One rear arm of a toy quadcopter is a bare 5 mm square carbon tube with thin wires beside it. Cover it so that it looks like bright metal. Measure u along the arm from the craft's centre, v across toward the nose, z up from the tube's axis.

At the outer end the motor carrier grips the tube from u = 138, its top at z = 3.7. A lug 5 mm wide stands on it up to z = 5.2, outer face at u = 140, to stop the cover moving inward. The motor's cap begins at u = 145. Inboard, the canopy will be cut to your outline and overlaps you to about u = 60.

Leads of 1.1 mm run at v = ±4.5. A light cover screws on from below against z = -5, with 1.7 mm screws at u = 88 and 112, v = 7.2.

It must go on from above without tools or visible screws and stay on in a rough landing. 50,000 a year.

The metal look comes from vacuum metallising. ABS takes that well, and injection moulding suits the hooks. The shell is 1 mm thick, flat on top at z = 6.5 and open below. It narrows from 28 mm at u = 64 to 18 mm at u = 126, which leaves room for the leads on both sides of the tube.

Pairs of hooks at u = 77.5 and 125.5 snap under the tube with 0.5 mm barbs. A 4 x 5.3 mm window above each pair lets the mould's core reach the barbs, so no slide is needed, and the windows serve as decoration. A fork at u = 59 steadies the inner end.

Hooks alone could slide along a smooth tube. A rib therefore drops behind the carrier's lug with 0.25 mm of play and stops inward movement. The shell ends at u = 144.5, just short of the cap. Two bosses take the light cover's screws.

The part in build123d (millimetres):

```python
"""Rear right fairing."""

import functools
import math
from itertools import pairwise
from build123d import *

DRAFT = 0.6
PILOT = {1.4: 1.1, 1.7: 1.35, 2: 1.6}  # for thread-forming screws
BOSS = {1.4: 3.2, 1.7: 3.8, 2: 4.4}
SPAR = 5
FAIRING_WALL, FAIRING_TOP, FAIRING_RIM, FAIRING_END = 1.0, 6.5, -5, 144.5
FRONT_FAIRING = [(34, -22, -20, 9, 18.5), (44, -22, -20, 7, 16), (54, -22, -20, 5, 13.5), (64, -21.5, -19, 4.5, 12.5), (70, -17.5, -14.5, 4.5, 12.5), (77, -13.5, -10.5, 4.5, 13), (96, -11.5, -8.5, 5.5, 14),
                 (110, -9.5, -7, 5.5, 12.5), (126, -7.5, -5, 4.5, 11), (141, -8.5, -6, 5, 10.5), (146, -7, -6, 5, 7)]
REAR_FAIRING = [(34, -17, -15, 2, 15), (46, -17, -15, 2, 12.5), (64, -16.5, -14.5, 2.5, 11.5), (72, -12.5, -10.5, 3, 11.5), (90, -11.5, -9.5, 3.5, 11.5), (110, -10, -8, 4.5, 11),
                (126, -8, -6, 5, 10), (141, -8.5, -6.5, 5, 9.5), (146, -7, -6, 5, 7)]
FRONT_ROOT, REAR_ROOT = [(30, 26), (70, -26)], [(44, 26), (44, 7.8), (70, -26)]  # the inner ends, under the canopy
WINDOWS, WINDOW = (77.5, 125.5), (4, 5.3)
HOOK_WIDTH, HOOK_WALL, HOOK_BARB, HOOK_RAMP = 3, 1.2, 0.5, 0.35
SADDLE = 59  # steadies the inner end on the spar
STOP_AT = 140
STOP_HEIGHT = 1.5
STOP_RIB = 1
STOP_PLAY = 0.25
DIMPLE_AT, DIMPLE, DIMPLE_DEPTH = (69, -5), 2.5, 0.2
COVER_AT = 100
COVER_SCREWS, COVER_SCREW_V = 24, 7.2
BOTTOM = (Align.CENTER, Align.CENTER, Align.MIN)


def peg(d, z0, z1, mode=Mode.ADD, draft=DRAFT):
    """A round boss or hole at the current places: d across at z0, narrowing by its draft toward z1."""
    far = d / 2 - abs(z1 - z0) * math.tan(math.radians(draft))
    with Locations((0, 0, min(z0, z1))):
        if draft:
            Cone(*((d / 2, far) if z1 > z0 else (far, d / 2)), abs(z1 - z0), align=BOTTOM, mode=mode)
        else:
            Cylinder(d / 2, abs(z1 - z0), align=BOTTOM, mode=mode)


def slab(x, y, z, mode=Mode.ADD):
    """A block between two values on each axis."""
    with Locations((sum(x) / 2, sum(y) / 2, sum(z) / 2)):
        Box(abs(x[1] - x[0]), abs(y[1] - y[0]), abs(z[1] - z[0]), mode=mode)


def dimple(d, depth):
    """A shallow round dent at the current places."""
    ball = (d**2 / 4 + depth**2) / (2 * depth)
    with Locations((0, 0, ball - depth)):
        Sphere(ball, rotation=(90, 0, 0), mode=Mode.SUBTRACT)


def outline(points, plane=Plane.XY):
    """A flat face through the points, facing along the plane's normal."""
    area = sum(a[0] * b[1] - b[0] * a[1] for a, b in pairwise([*points, points[0]]))
    return Face(Wire.make_polygon([plane.from_local_coords(p) for p in (points if area > 0 else points[::-1])]))


def smooth(rows, spots):
    """Rows at the given values of their first number, on curves that pass through the given rows and never overshoot them."""
    rates = [[(v - u) / (b[0] - a[0]) for u, v in zip(a, b)] for a, b in pairwise(rows)]
    slopes = [rates[0], *([2 * p * q / (p + q) if p * q > 0 else 0 for p, q in zip(a, b)] for a, b in pairwise(rates)), rates[-1]]
    out = []
    for spot in spots:
        k = min(max(sum(row[0] <= spot for row in rows) - 1, 0), len(rows) - 2)
        h = rows[k + 1][0] - rows[k][0]
        t = (spot - rows[k][0]) / h
        out.append([(1 + 2 * t) * (1 - t) ** 2 * a + t * (1 - t) ** 2 * h * p + t * t * (3 - 2 * t) * b + t * t * (t - 1) * h * q for a, b, p, q in zip(rows[k], rows[k + 1], slopes[k], slopes[k + 1])])
    return out


def inset(before, points, after, step, wall):
    """A section's control points moved in by the wall, square to the surface; its feet go down by as much, to open the shell."""
    normals = [(b - a).normalized().rotate(Axis.Z, 90) for a, b in pairwise(points)]
    moved = []
    for k, (point, m, n) in enumerate(zip(points, [normals[0], *normals], [*normals, normals[-1]])):
        way = (m + n) / (1 + m.dot(n))
        moved.append(point + way * wall * math.hypot(1, (after[k] - before[k]).dot(way.normalized()) / step))
    for foot, above in ((0, 1), (-1, -2)):
        moved[foot] += (moved[foot] - moved[above]).normalized() * abs(wall)
    return moved


def skin(rows, section, degrees, plane, wall=0.0, ends=(0, 0), count=30):
    """A smooth solid along the plane's normal. section gives a row's control points, which make curves of these degrees; ends: the depth of a dome at each end.
    With a wall it is the room inside; with a negative one, the solid grown by that much."""
    first, last = rows[0][0], rows[-1][0]
    bunched = lambda t: (1 - math.cos(math.pi * t)) / 2 if any(ends) else t
    wires = []
    for k in range(count):
        start, stop = first + wall * bool(ends[0]), last - wall * bool(ends[1])
        at = start + (stop - start) * bunched(k / (count - 1))
        before, points, after = ([Vector(p) for p in section(*row[1:])] for row in smooth(rows, (at - 1, at, at + 1)))
        if wall:
            points = inset(before, points, after, 2, wall)
        middle = (points[0] + points[-1]) / 2
        for depth, reach in zip(ends, (at - start, stop - at)):
            if reach < depth - wall and depth:
                points = [middle + (p - middle) * math.sqrt(1 - (0.97 * (1 - reach / (depth - wall))) ** 2) for p in points]
        placed, edges = [plane.from_local_coords((p.X, p.Y, at)) for p in points], []
        for degree in degrees:
            edges.append(Edge.make_bezier(*placed[: degree + 1]) if degree > 1 else Edge.make_line(*placed[:2]))
            placed = placed[degree:]
        wires.append(Wire([*edges, Edge.make_line(edges[-1] @ 1, edges[0] @ 0)]))
    return Solid.make_loft(wires)


def fairing_section(steep, steep_top, wide_top, wide):
    foot, shoulder = FAIRING_RIM - 1, FAIRING_TOP - 3
    return [(wide, foot), (wide - 0.15 * (wide - wide_top) - 0.2, shoulder), (wide_top, FAIRING_TOP), (steep_top, FAIRING_TOP), (steep + 0.3, shoulder), (steep, foot)]


@functools.cache
def fairing_body(front, wall=0.0):
    return skin(FRONT_FAIRING if front else REAR_FAIRING, fairing_section, (2, 1, 2), Plane.YZ, wall, count=30)


@functools.cache
def fairing_bounds(front):
    """What is kept of the loft: from the slanted root to the pod, above the rim."""
    root = FRONT_ROOT if front else REAR_ROOT
    with BuildPart() as bounds:
        extrude(outline([*root, (FAIRING_END, -26), (FAIRING_END, 26)], Plane.XY.offset(FAIRING_RIM)), 20, taper=1)
    return bounds.part


@functools.cache
def fairing_windows():
    """The windows over the hooks; their cores go down to the barbs and form the ramps that hold the spar."""
    with BuildPart() as windows:
        with BuildSketch(Plane.XY.offset(FAIRING_TOP + 1)):
            with Locations(*[(u, 0) for u in WINDOWS]):
                Rectangle(*WINDOW)
        extrude(amount=-(FAIRING_TOP + 1 + SPAR / 2 + HOOK_RAMP), taper=DRAFT)
        ramp = [(SPAR / 2 - HOOK_BARB, -SPAR / 2 - HOOK_RAMP), (SPAR / 2 + HOOK_BARB, -SPAR / 2 + HOOK_RAMP), (SPAR, FAIRING_TOP + 2)]
        extrude(outline(ramp + [(-v, z) for v, z in ramp[::-1]], Plane.YZ), FAIRING_END, mode=Mode.INTERSECT)
    return windows.part


@functools.cache
def fairing_room(front):
    """The inside, with the hooks and seats for the spar, the rib that drops behind the pod's lug, and the bosses for the light cover."""
    seat, side = -SPAR / 2, SPAR / 2 + 0.05
    hook = [(side + HOOK_WALL + 0.15, FAIRING_TOP), (side + HOOK_WALL, seat - 2.2), (side + 0.3, seat - 2.2), (side - HOOK_BARB, seat - 0.8), (side - HOOK_BARB, FAIRING_TOP)]
    with BuildPart() as bosses:
        with Locations(*[(COVER_AT + way * COVER_SCREWS / 2, COVER_SCREW_V) for way in (-1, 1)]):
            peg(BOSS[1.7] - 0.4, FAIRING_RIM, FAIRING_TOP, draft=-DRAFT)
            peg(PILOT[1.7] + 0.05, FAIRING_RIM, FAIRING_TOP, Mode.SUBTRACT)
    with BuildPart() as hooks:
        for u in WINDOWS:
            extrude(outline(hook, Plane.YZ.offset(u)), HOOK_WIDTH, both=True)
        mirror(about=Plane.XZ)
        with BuildSketch(Plane.XY.offset(FAIRING_TOP)):
            with Locations(*[(u, 0) for u in WINDOWS]):
                Rectangle(HOOK_WIDTH, 2 * SPAR)
        extrude(amount=FAIRING_RIM - FAIRING_TOP, taper=DRAFT, mode=Mode.INTERSECT)
    with BuildPart() as room:
        add(fairing_body(front, FAIRING_WALL))
        add(hooks.part, mode=Mode.SUBTRACT)
        with Locations(*[(u + way * 5, 0) for u in WINDOWS for way in (-1, 1)]):
            slab((-0.55, 0.55), (-SPAR / 2, SPAR / 2), (SPAR / 2, FAIRING_TOP), Mode.SUBTRACT)
        fork = [(side + HOOK_WALL + 0.1, FAIRING_TOP), (side + HOOK_WALL, 0), (side + 0.3, 0), (side, 0.6), (side - 0.02, SPAR / 2)]
        extrude(outline(fork + [(-v, z) for v, z in fork[::-1]], Plane.YZ.offset(SADDLE)), 0.55, both=True, mode=Mode.SUBTRACT)
        face, crest = STOP_AT + STOP_PLAY, FAIRING_TOP - FAIRING_WALL - STOP_HEIGHT
        slab((face, face + STOP_RIB), (-SPAR / 2, SPAR / 2), (crest, FAIRING_TOP), Mode.SUBTRACT)
        add(bosses.part, mode=Mode.SUBTRACT)
    return room.part


@functools.cache
def fairing_outside(front):
    with BuildPart() as outside:
        add(fairing_body(front))
        add(fairing_bounds(front), mode=Mode.INTERSECT)
        with Locations((*DIMPLE_AT, FAIRING_TOP)):
            dimple(DIMPLE, DIMPLE_DEPTH)
    return outside.part


@functools.cache
def fairing(front):
    with BuildPart() as shell:
        add(fairing_outside(front))
        add(fairing_room(front), mode=Mode.SUBTRACT)
        add(fairing_windows(), mode=Mode.SUBTRACT)
    return shell.part


result = fairing(False)
```
